This sealed body joins a sewer crawler's lift arms to its camera head and houses the head's roll drive; 200 a year, in sewage, with knocks of up to 340 N. In mm from the roll axis at its front face, x forward and z up, the arms pivot on M6 shoulder screws at x -48, z 55 and x -8, z 36, against faces at y ±42, and folded it sinks into a hull slot 72 wide whose edge is at z -7. The head's collar has a 42 spigot, 7 long, and six M3 on a 50 circle; behind it turn a gear 41.6 across and, at z 27.2, a pinion 16 across, both at x -17 to -12, on a drive plate at x -22.5 (M4 at y ±19, z -19 and 29; 4 mm dowels at ±20, 20). A cap closes the rear at x -56 (M3 at y ±30.5, z -20 and 30), and a lamp pod sits at z 48 (M5 at x -20; lead at -27, 14; dowel at -27, -14).

Everything here must line up with the roll axis, so the carrier is one block of 6061-T6, milled from five sides and anodised.

The flanks stand at y ±42 where the arms bear, and step in to ±34 lower down, which leaves 2 mm a side in the hull's slot. The upper pivots sit in a round boss of 8 mm radius above the rear edge. All four M6 threads are 12.5 deep and blind, so no water gets in by them.

From behind, a cavity 50 wide and 61.5 high, with 6.5 mm corners for the cutter, leaves walls of at least 9 mm for the cap's M3 threads and seal. It stops at x -22.5, as a ledge for the drive plate. Two round rooms, 44 and 18 across, go on to x -11 for the gears and clear them by 1.2 and 1 mm. The 11 mm left in front is bored to 42 for the collar. On top, a recess round the lead's 6 mm hole takes an O-ring.

CAD program (build123d, mm):

```python
"""Carrier."""

import math
from build123d import *

UP = (0, 0, 1)
FORE = (1, 0, 0)
AFT = (-1, 0, 0)
LEFT = (0, 1, 0)
SIDES = (1, -1)  # left, right
PITCH = {2: 0.4, 2.5: 0.45, 3: 0.5, 4: 0.7, 5: 0.8, 6: 1, 8: 1, 12: 1.5, 20: 1.5}  # M8, M12 and M20 are fine threads
GROOVE = {2: (2.6, 1.55), 1.5: (2, 1.15), 1: (1.3, 0.8)}  # O-ring cord: groove width, depth
PIVOT_THREAD = 6
BUSH_FLANGE = 1
LEAD_IN = 0.4
PRESS = 0.03
UPPER_PIVOT, LOWER_PIVOT, LINK = (-85, 146), (-45, 127), (235, 33)  # x, z; LINK runs from hull to carrier
ARM_Y = 43
ARM_END_R = 8
CARRIER_X, HEAD_Z = 198, 124
CARRIER_L, CARRIER_BOTTOM, CARRIER_TOP, CARRIER_ROUND = 56, -34, 48, 10
CARRIER_Y, CARRIER_LOW_Y, CARRIER_WAIST = ARM_Y - BUSH_FLANGE, 34, 14
CARRIER_PIVOTS = [(x + LINK[0] - CARRIER_X, z + LINK[1] - HEAD_Z) for x, z in (UPPER_PIVOT, LOWER_PIVOT)]
CARRIER_GROOVE = (32, 1.5)  # across the front, 4 below the lower pivots' axis: z, depth
CARRIER_BLANK, BLANK_SEAT = (CARRIER_PIVOTS[0][0], 0, CARRIER_PIVOTS[0][1] + ARM_END_R), (6.5, 1)  # a blind thread for accessories, in the upper arms' boss
CAVITY_Y, CAVITY_Z, CAVITY_R, LEDGE_X, CAVITY_FLOOR = 25, (-25, 36.5), 6.5, -22.5, -11
CAP_SCREWS = [(s * 30.5, z) for s in SIDES for z in (-20, 30)]
FLANGE_CIRCLE = 50
FLANGE_SCREWS = 6
SPIGOT_D = 42
FINE_MODULE = 0.8
HEAD_PINION_TEETH = 18
ROLL_TEETH = 50
ROLL_MOTOR_Z = FINE_MODULE * (HEAD_PINION_TEETH + ROLL_TEETH) / 2
CARRIER_POSTS, ROLL_PLATE_SCREWS = [[(s * 19, z) for s in SIDES] for z in (-19, 29)]
ROLL_DOWEL, ROLL_DOWEL_DEPTH, ROLL_DOWELS = (4, 8), 5, [(s * 20, 20) for s in SIDES]  # they set the roll gears' centre distance
LAMP_SCREW_X, LAMP_WIRE_X, LAMP_WIRE_Y, LAMP_WIRE_D, LAMP_SEAL_R, LAMP_DOWEL = -20, -27, 14, 6, 4.75, (4, 10)


def corners(points):
    """A closed outline; a third number on a point chamfers that corner."""
    out = []
    for before, here, after in zip([points[-1], *points], points, [*points[1:], points[0]]):
        if len(here) == 2:
            out.append(here)
            continue
        for other in (before, after):
            share = here[2] / math.dist(here[:2], other[:2])
            out.append((here[0] + (other[0] - here[0]) * share, here[1] + (other[1] - here[1]) * share))
    return out


def outline(points):
    return Face(Wire.make_polygon(corners(points)))


def half_section(points):
    """The sketch of a turned piece, from (radius, z) points."""
    return Plane.XZ * outline(points)


def box(x0, x1, y0, y1):
    return outline([(x0, y0), (x1, y0), (x1, y1), (x0, y1)])


def rounded_box(x0, x1, y0, y1, radius):
    face = box(x0, x1, y0, y1)
    return face.fillet_2d(radius, face.vertices())


def disc(radius):
    return Face(Wire.make_circle(radius))


def side_plane(y):
    """Sketches in x and z, at that y."""
    return Plane.XZ.offset(-y)


def end_plane(x):
    """Sketches in y and z, at that x."""
    return Plane.YZ.offset(x)


def pocket(sketch, depth, into):
    extrude(sketch, depth, dir=into, mode=Mode.SUBTRACT)


def v_groove(plane, depth, half_length):
    """A right-angled groove in the face that lies on the plane, along its y."""
    extrude(plane * half_section([(-depth, 0), (depth, 0), (0, -depth)]), half_length, both=True, mode=Mode.SUBTRACT)


def sink(section, mouths, out):
    """Round holes of a (radius, depth) section at each mouth; out points out of the face."""
    tool = Solid.revolve(half_section([(0, 0), *[(r, -depth) for r, depth in section]]), 360, Axis.Z)
    with Locations(*[Plane(mouth, z_dir=out) for mouth in mouths]):
        add(tool, mode=Mode.SUBTRACT)


def drilled(d, depth):
    """Ends in the 140 degree point of a carbide drill."""
    return [(d / 2, 0), (d / 2, depth), (0, depth + d / 2 * math.tan(math.radians(20)))]


def tapped(d, thread, depth=None):
    """A blind thread, over a core hole that is two pitches deeper unless its depth is given."""
    return [(d / 2, 0), (d / 2, thread), ((d - PITCH[d]) / 2, thread), *drilled(d - PITCH[d], depth or thread + 2 * PITCH[d])[1:]]


def seat(*steps, lead=LEAD_IN):
    """A stepped bore of (diameter, depth) with a lead-in."""
    points, top = [(steps[0][0] / 2 + lead, 0)] if lead else [], lead
    for d, depth in steps:
        points, top = [*points, (d / 2, top), (d / 2, depth)], depth
    return [*points, (0, top)]


def spotfaced(spot, section):
    """The section under a flat seat of (diameter, depth)."""
    return [(spot[0] / 2, 0), (spot[0] / 2, spot[1]), (section[0][0], spot[1]), *section[1:]]


def on_circle(d, count, start=0):
    return [(d / 2 * math.cos(a), d / 2 * math.sin(a)) for a in (math.radians(start + 360 * k / count) for k in range(count))]


def tip_r(module, teeth):
    return module * (teeth + 2) / 2


def cavity_outline():
    return rounded_box(-CAVITY_Y, CAVITY_Y, *CAVITY_Z, CAVITY_R)


def carrier_outline():
    boss_x, boss_z = CARRIER_PIVOTS[0]
    with BuildSketch() as side:
        Polygon((-CARRIER_L, CARRIER_BOTTOM), (0, CARRIER_BOTTOM), (0, CARRIER_TOP), (boss_x + ARM_END_R, CARRIER_TOP), (boss_x + ARM_END_R, boss_z), (-CARRIER_L, boss_z), align=None)
        fillet(side.vertices().sort_by_distance((0, CARRIER_TOP))[0], CARRIER_ROUND)
        fillet(side.vertices().sort_by_distance((boss_x + ARM_END_R, CARRIER_TOP))[0], 5.5)
        with Locations((boss_x, boss_z)):
            Circle(ARM_END_R)
    return side.face()


def waist_outline(side):
    """What is cut from the carrier's flank, to clear the hull's horn."""
    wide, low = 20, CARRIER_BOTTOM - 8
    face = outline([(side * y, z) for y, z in ((CARRIER_LOW_Y, low), (CARRIER_LOW_Y + wide, low), (CARRIER_LOW_Y + wide, CARRIER_WAIST + wide), (CARRIER_LOW_Y, CARRIER_WAIST))])
    return face.fillet_2d(CAVITY_R, face.vertices().sort_by_distance((side * CARRIER_LOW_Y, CARRIER_WAIST))[:1])


def roll_gear_rooms():
    return disc(tip_r(FINE_MODULE, ROLL_TEETH) + 1.2), Pos(0, ROLL_MOTOR_Z) * disc(tip_r(FINE_MODULE, HEAD_PINION_TEETH) + 1)


with BuildPart() as carrier:
    extrude(side_plane(-CARRIER_Y) * carrier_outline(), 2 * CARRIER_Y, dir=LEFT)
    for s in SIDES:
        pocket(end_plane(0) * waist_outline(s), CARRIER_L, AFT)
        sink(tapped(PIVOT_THREAD, 12.5), [(x, s * CARRIER_Y, z) for x, z in CARRIER_PIVOTS], (0, s, 0))
    pocket(end_plane(LEDGE_X) * cavity_outline(), CARRIER_L + LEDGE_X, AFT)
    for room in roll_gear_rooms():
        pocket(end_plane(CAVITY_FLOOR) * room, CAVITY_FLOOR - LEDGE_X, AFT)
    sink(seat((SPIGOT_D, -CAVITY_FLOOR), lead=0.8), [(0, 0, 0)], FORE)
    sink(tapped(3, 8), [(0, y, z) for y, z in on_circle(FLANGE_CIRCLE, FLANGE_SCREWS)], FORE)
    sink(tapped(4, 7), [(LEDGE_X, y, z) for y, z in CARRIER_POSTS + ROLL_PLATE_SCREWS], AFT)
    sink(drilled(ROLL_DOWEL[0] - PRESS, ROLL_DOWEL_DEPTH + 1), [(LEDGE_X, y, z) for y, z in ROLL_DOWELS], AFT)
    sink(tapped(3, 10), [(-CARRIER_L, y, z) for y, z in CAP_SCREWS], AFT)
    v_groove(Plane((0, 0, CARRIER_GROOVE[0]), x_dir=UP, z_dir=FORE), CARRIER_GROOVE[1], CARRIER_Y)
    sink(spotfaced(BLANK_SEAT, tapped(3, 7)), [CARRIER_BLANK], UP)
    sink(tapped(5, 7.5), [(LAMP_SCREW_X, 0, CARRIER_TOP)], UP)
    sink(seat((2 * LAMP_SEAL_R + 1.5, GROOVE[1.5][1]), (LAMP_WIRE_D, CARRIER_TOP - CAVITY_Z[1]), lead=0), [(LAMP_WIRE_X, LAMP_WIRE_Y, CARRIER_TOP)], UP)
    sink(drilled(LAMP_DOWEL[0] - PRESS, LAMP_DOWEL[1] / 2 + 1), [(LAMP_WIRE_X, -LAMP_WIRE_Y, CARRIER_TOP)], UP)

result = carrier.part
```
